- Job: stiffen a 5 mm steel transformer cover where a lifting lug pulls up on it and two hanging rods pull down.
- Datum: the cover's underside, midway between the two rod bosses.
- Bosses: steel, 32 in diameter and 42 long, welded to the cover at 98 to each side of the datum.
- The lug stands on top of the cover, midway between the bosses, but with its middle 10 nearer the cover's end than the datum. A 6 mm rib from the middle of the cover butts on this part at its mid-length.
- Lifting load: 4.8 kN up at the lug; take half as reacted at each boss.
- Free depth below the cover: 100.
- Hot transformer oil all round, up to about 100 °C.
- Yearly need: 2,000.

This is a short beam, loaded in its middle and held at its ends. The moment is 4,800 x 196/4 = 235 N·m. A flat bar on edge, 40 x 6, has a section modulus of 1,600 mm³ and takes it at 147 MPa without any help from the cover. At 30 deep it would reach 261 MPa, above the 235 yield of S235. The lug's pull is 10 off the part's line; that twist, 4,800 x 10 = 48 N·m, goes into the cover and the rib that butts on the part.

The length is the clear distance between the bosses, 196 - 32 = 164. A plain square cut is enough: over a width of 6 mm the round boss falls away by only 0.3 mm, which the weld fills. The 40 depth also ends 2 mm short of the bosses' ends.

So the part is sawn from stock flat bar with no further work, then welded in and painted with the cover.

CAD program (CadQuery, mm):

```python
"""Hanger rib."""

import cadquery as cq

PAD_T = 2  # pressboard liner between the transformer's core and its clamp
RIB_H = 40
RIB_T = 6
PACKETS = [(145, 45), (130, 78), (110, 105), (85, 126), (55, 141)]  # the core's steps: width of the steel strip, depth of the core over that step
CORE_D = PACKETS[-1][1]
CLAMP_GAUGE = 25.5
CLAMP_Y = CORE_D / 2 + PAD_T
ROD_Y = CLAMP_Y + CLAMP_GAUGE
HANGER_BOSS_D = 32
HANGER_RIB_L = 2 * ROD_Y - HANGER_BOSS_D

result = cq.Workplane("XY").rect(RIB_T, HANGER_RIB_L).extrude(-RIB_H)
```
